- Backs up the screw that pushes a drive unit's pinion into its rack and keeps it there.
- Datum: the pinion's axis at the carriage's face; y points to the rack.
- The drive unit's plate is 16 mm thick and lies on that face. Its rear edge is at y = -75 and moves 5 mm each way.
- The push screw is an M8 × 35 along y, at x = 0, about 8 mm above the face.
- On one of the two drives the motor lies to the rear: from y = -100 back, its underside is 18 mm above the face. The carriage's edge is there at y = -221.
- The carriage, of aluminium, has M6 threads at (±20, -95).
- Load: teeth push back with 2.2 kN at the motor's peak.
- A key must reach the push screw from behind when the drive is in place.
- 120 a year; oily, some chips.

The M8 thread takes 2.2 kN and is turned again at each service, so the block is steel: a piece of bright S235 bar, 60 × 19.05 × 15.875 mm, sawn, drilled and tapped. The thread runs through all 19 mm, over twice its diameter.

Centred at y = -95, the block's front is at -85.5, which leaves 5.5 mm when the plate is fully back.

Two M6 in the given threads hold it. At about 9 kN each and a friction of 0.15 they resist 2.7 kN, so the block doesn't creep under the teeth's push. Tipping is small, because the screw sits only 8 mm up, at the middle of the drive plate's edge.

The M6 heads are sunk 6.5 mm, flush with the block's top or just under it. So nothing stands higher than 15.9 mm, and the motor passes 2.1 mm above. At ±20 mm they stand clear of the push screw between them, and the back stays open for the key. Under the motor that is a 6 mm key with an arm of about 140 mm, which turns beyond the carriage's edge.

The part in build123d (millimetres):

```python
"""Push block. The origin is the middle of its underside, at (0, -95) from the pinion's axis; y points to the rack and z away from the carriage."""

from build123d import *

ON = (Align.CENTER, Align.CENTER, Align.MIN)


def grid(xs, ys):
    return [(x, y) for x in xs for y in ys]


def both(size):
    return (-size, size)


CLEAR = {4: 4.5, 5: 5.5, 6: 6.6, 8: 9, 10: 11, 12: 12.5, 16: 17.5}
SINK = {6: (11, 6.5), 8: (14, 8.5)}  # counterbores: diameter, depth
PUSH_W = 60
PUSH_L = 19.05
PUSH_H = 15.875
PUSH_SCREW_H = 8
PUSH_SCREWS = grid(both(20), (0,))


def cut(points, d, depth, plane=Plane.XY):
    """Round holes from a plane, along its normal."""
    with Locations(plane), Locations(*points):
        Cylinder(d / 2, depth, align=ON, mode=Mode.SUBTRACT)


def sink(points, z, d, depth):
    cut(points, d, depth, Plane.XY.offset(z - depth))


with BuildPart() as block:
    Box(PUSH_W, PUSH_L, PUSH_H, align=ON)
    cut(PUSH_SCREWS, CLEAR[6], PUSH_H)
    sink(PUSH_SCREWS, PUSH_H, *SINK[6])
    cut([(0, PUSH_SCREW_H)], 8, PUSH_L, Plane.XZ.offset(-PUSH_L / 2))

result = block.part
```
